Inside a small drone, something has to guide a sliding battery, keep all wiring off it and carry the flight board above it; from the floor under the craft's centre, nose towards -y, the battery is 20.4 mm wide, runs forward to y = -19, tops out at z = 21.0 and enters from the rear wall at y = 27. Two shells clamp the piece between seats at z = 16.8 and bosses at z = 17.7, with 1.4 mm screws at (±15.5, ±17.8). The board, 18.4 x 50.3 mm, lies at z = 22.3 on 0.2 mm tape with 4 mm screws at (±6.8, -22.3), a locating hole of 1.4 at (-7.2, 23), an aerial joint beneath it at (7.4, 23.2) and a battery socket 8.4 x 4.8 x 5.4 hanging below, its 6.4 x 3 neck reaching 1.5 mm forward from (0, -25.2, 16.5) to a collar of 8.4 x 4.8; connectors push down with 10 N, and 50,000 are built a year.

An upside-down trough does all three jobs. It is ABS, injection moulded, with a 0.9 mm roof and sides that clear the battery by 0.2 mm. It is open below and behind, and the rear edge is chamfered to lead the battery in.

Four ears, 0.9 mm thick, fill the gap between seats and bosses, so the screws that close the shells hold the bay too. The ears would bend when connectors are pushed on from above, so each has a gusset up to the side wall.

The front wall is 1.3 mm thick because it takes the push of the battery's plug. A notch in it receives the socket's neck as the board comes down, and the roof is open over the socket's body.

Two bosses take the board's screws and a 1.2 mm peg locates its rear. A 2 mm hole clears the aerial's solder joint.

The model, in FreeCAD:

```python
"""Battery bay."""

import math
import FreeCAD as App
import Part
from FreeCAD import Vector

PARTING = 18  # seam between the upper and the lower mouldings
WALL = 1.0
RIB = 0.9
DRAFT = 1.0
RIB_DRAFT = 0.5
PLAY = 0.2  # between mouldings that slide or nest
LEAD_IN = 0.3
UP, DOWN = 1, -1
SEAM = 28
BOARD_SCREW_L = 4
PILOT_D, TIP_ROOM, CLEAR_D, BOSS_D = 1.1, 0.5, 1.6, 3.2
BODY_SCREW_X = 15.5
BODY_SCREW_Y = 17.8
BODY_SCREW_Z = 15.8
BODY_SEAT = BODY_SCREW_Z + WALL
CELL = (18, 44, 8)
CELL_SWELL = 0.7
TAPE = (12, 30, 0.2)
CASE_HALF, CASE_FRONT, CASE_BOTTOM, CASE_WALL = 10.2, -19, 10.2, 0.95
CELL_Z = CASE_BOTTOM + CASE_WALL + TAPE[2]
CASE_TOP = CELL_Z + CELL[2] + CELL_SWELL + CASE_WALL
CASE_EDGE_R = {UP: 2.0, DOWN: 0.8}
END_WALL = 1.3  # the front wall, which carries the battery's socket, is thicker
PLUG = (6.4, 4.0, 3.0)  # two poles at 3.0 pitch, with one chamfered corner as its key
PLUG_COLLAR = 0.75
PLUG_Z = PARTING - PLUG[2] / 2
SOCKET = (8.4, 5.4, 4.8)
SOCKET_Y = CASE_FRONT - PLUG_COLLAR  # its mouth
SOCKET_LEG_Y = -22.3
BAY_HALF, BAY_BOTTOM, BAY_REAR = CASE_HALF + PLAY + RIB, 13.5, SEAM - WALL - 0.3
BAY_TOP = CASE_TOP + PLAY + RIB
BAY_FRONT = SOCKET_Y - SOCKET[1] - END_WALL - PLAY / 2  # its front wall takes the plug's push
EAR_W, EAR_TOP, GUSSET_T, GUSSET_H = 3.4, BODY_SEAT + RIB, 1.2, 2.0
BOARD_T = 0.8
FLIGHT_Z = BAY_TOP + TAPE[2]
FLIGHT_HOLES = [(side * 6.8, SOCKET_LEG_Y) for side in (1, -1)]
PEG = (-7.2, 23)
PEG_D = 1.2
FLIGHT_TOP = FLIGHT_Z + BOARD_T
RADIO_PAD = (7.4, 23.2)
RELIEF_D = 2.0  # hole in the bay's roof for the aerial's solder joint
CORNERS = ((1, 1), (-1, 1), (-1, -1), (1, -1))  # signs of x and y at the four body screws
BODY_SCREWS = [(sx * BODY_SCREW_X, sy * BODY_SCREW_Y) for sx, sy in CORNERS]
EAR_PLACES = [App.Placement(Vector(0, sy * BODY_SCREW_Y, 0), App.Rotation(Vector(0, 0, 1), 90 - 90 * sx)) for sx, sy in CORNERS]


def slope(degrees):
    return math.tan(math.radians(degrees))


def rectangle(x0, x1, y0, y1, z, inset=0.0):
    """A rectangular wire at a height, with all its edges moved in by inset."""
    x0, x1, y0, y1 = x0 + inset, x1 - inset, y0 + inset, y1 - inset
    return Part.makePolygon([Vector(x0, y0, z), Vector(x1, y0, z), Vector(x1, y1, z), Vector(x0, y1, z), Vector(x0, y0, z)])


def block(x0, x1, y0, y1, z_from, z_to, degrees):
    """A drafted block: it grows by the angle on its way from the first height to the second."""
    grown = abs(z_to - z_from) * slope(degrees)
    return Part.makeLoft([rectangle(x0, x1, y0, y1, z_from), rectangle(x0, x1, y0, y1, z_to, -grown)], True, True)


def boss(x, y, z_from, z_to, diameter=BOSS_D):
    """A boss from its free end to its root."""
    length = abs(z_to - z_from)
    return Part.makeCone(diameter / 2, diameter / 2 + length * slope(DRAFT), length, Vector(x, y, z_from), Vector(0, 0, z_to - z_from))


def pin(x, y, z_from, z_to, diameter):
    return Part.makeCylinder(diameter / 2, abs(z_to - z_from), Vector(x, y, z_from), Vector(0, 0, z_to - z_from))


def pilot(x, y, z_from, z_to):
    """The cored hole for a tapping screw, from its mouth to its floor."""
    length = abs(z_to - z_from)
    return Part.makeCone(PILOT_D / 2, PILOT_D / 2 - length * slope(DRAFT), length, Vector(x, y, z_from), Vector(0, 0, z_to - z_from))


def plug_notch(y, top):
    """The notch in the front wall that takes the neck of the battery's socket."""
    half = (PLUG[0] + PLAY) / 2
    return block(-half, half, y - 2, y + 2, PLUG_Z - PLUG[2] / 2, top, DRAFT)


def ear_outline(z, inset):
    root, radius = BAY_HALF - RIB / 2, 0.45 * EAR_W
    cx, cy = BODY_SCREW_X + EAR_W / 2 - radius, EAR_W / 2 - radius
    r = radius - inset
    d = r * math.sqrt(0.5)
    a, b = Vector(root, -cy - r, z), Vector(cx, -cy - r, z)
    c, e = Vector(cx + r, -cy, z), Vector(cx + r, cy, z)
    f, g = Vector(cx, cy + r, z), Vector(root, cy + r, z)
    return Part.Wire([
        Part.LineSegment(a, b).toShape(),
        Part.Arc(b, Vector(cx + d, -cy - d, z), c).toShape(),
        Part.LineSegment(c, e).toShape(),
        Part.Arc(e, Vector(cx + d, cy + d, z), f).toShape(),
        Part.LineSegment(f, g).toShape(),
        Part.LineSegment(g, a).toShape(),
    ])


def ears():
    """The bay's four ears round the body screws, with their gussets."""
    ear = Part.makeLoft([ear_outline(BODY_SEAT, 0), ear_outline(EAR_TOP, RIB * slope(DRAFT))], True, True)
    # takes the push on the plugs past the edge of the ear's seat
    root, toe = BAY_HALF - RIB / 2, BODY_SCREW_X - BOSS_D / 2 - PLAY
    y = -GUSSET_T / 2
    profile = Part.makePolygon([
        Vector(root, y, EAR_TOP),
        Vector(toe, y, EAR_TOP),
        Vector(toe, y, EAR_TOP + GUSSET_H / 3),
        Vector(root, y, EAR_TOP + GUSSET_H),
        Vector(root, y, EAR_TOP),
    ])
    gusset = Part.Face(profile).extrude(Vector(0, GUSSET_T, 0))
    ear = ear.fuse(gusset)
    return [ear.transformed(place.toMatrix()) for place in EAR_PLACES]


def round_top(shape, top, radius):
    """Round the two long edges of the roof."""
    edges = [e for e in shape.Edges if abs(e.CenterOfMass.z - top) < 0.001 and abs(e.CenterOfMass.x) > 1]
    return shape.makeFillet(radius, edges)


def bay_body():
    """The battery bay as a solid."""
    sides = (-BAY_HALF, BAY_HALF, BAY_FRONT, BAY_REAR)
    upper = round_top(block(*sides, BODY_SEAT, BAY_TOP, -RIB_DRAFT), BAY_TOP, CASE_EDGE_R[UP] + PLAY + RIB)
    return upper.fuse(block(*sides, BODY_SEAT, BAY_BOTTOM, -RIB_DRAFT))


def bay_room():
    """The room a wall further in, which is open below and behind."""
    half, front, rear = BAY_HALF - RIB, BAY_FRONT + END_WALL, BAY_REAR + 2 * RIB
    bottom, top = BAY_BOTTOM - RIB, BAY_TOP - RIB
    wider, narrower = (BODY_SEAT - bottom) * slope(RIB_DRAFT), (top - BODY_SEAT) * slope(RIB_DRAFT)
    # the wedge rises along y, and is then stood up
    room = Part.makeWedge(
        -half - wider, bottom, -rear - wider, -rear + narrower, -half + narrower,
        half + wider, top, -front + wider, -front - narrower, half - narrower,
    ).rotated(Vector(0, 0, 0), Vector(1, 0, 0), 90)
    return round_top(room, top, CASE_EDGE_R[UP] + PLAY)


def socket_way():
    """The battery's socket comes down through the bay's roof, and its neck into the front wall."""
    half = SOCKET[0] / 2 + LEAD_IN
    return [plug_notch(BAY_FRONT, BAY_TOP), block(-half, half, BAY_FRONT - 2, CASE_FRONT - LEAD_IN, CASE_TOP - 0.5, BAY_TOP + 1, DRAFT)]


def aerial_relief():
    """Room in the bay's roof for the solder joint under the flight board."""
    return boss(*RADIO_PAD, CASE_TOP, FLIGHT_Z, RELIEF_D)


def flight_pilots():
    return [pilot(x, y, FLIGHT_Z, FLIGHT_TOP - BOARD_SCREW_L - TIP_ROOM) for x, y in FLIGHT_HOLES]


def make_battery_bay():
    """Clamped between the shells by the body screws. It guides the pack, keeps the wiring off it and carries the flight board."""
    room = bay_room()
    bay = bay_body().cut(room)
    mouth = [e for e in bay.Edges if e.CenterOfMass.y > BAY_REAR - LEAD_IN and e.distToShape(room)[0] < 0.01]
    bay = bay.makeChamfer(LEAD_IN, mouth)
    bosses = [boss(x, y, FLIGHT_TOP - BOARD_SCREW_L - TIP_ROOM - RIB, FLIGHT_Z) for x, y in FLIGHT_HOLES]
    peg_top = FLIGHT_TOP + LEAD_IN
    peg = boss(*PEG, peg_top, BAY_TOP - RIB / 2, PEG_D)
    peg = peg.makeChamfer(LEAD_IN, [e for e in peg.Edges if abs(e.CenterOfMass.z - peg_top) < 0.001])
    bay = bay.multiFuse(ears() + bosses + [peg])
    for tool in socket_way() + flight_pilots():
        bay = bay.cut(tool)
    bay = bay.cut(aerial_relief())
    for x, y in BODY_SCREWS:
        bay = bay.cut(pin(x, y, BAY_BOTTOM, PARTING, CLEAR_D))
    return bay


result = make_battery_bay()
Part.show(result)
```
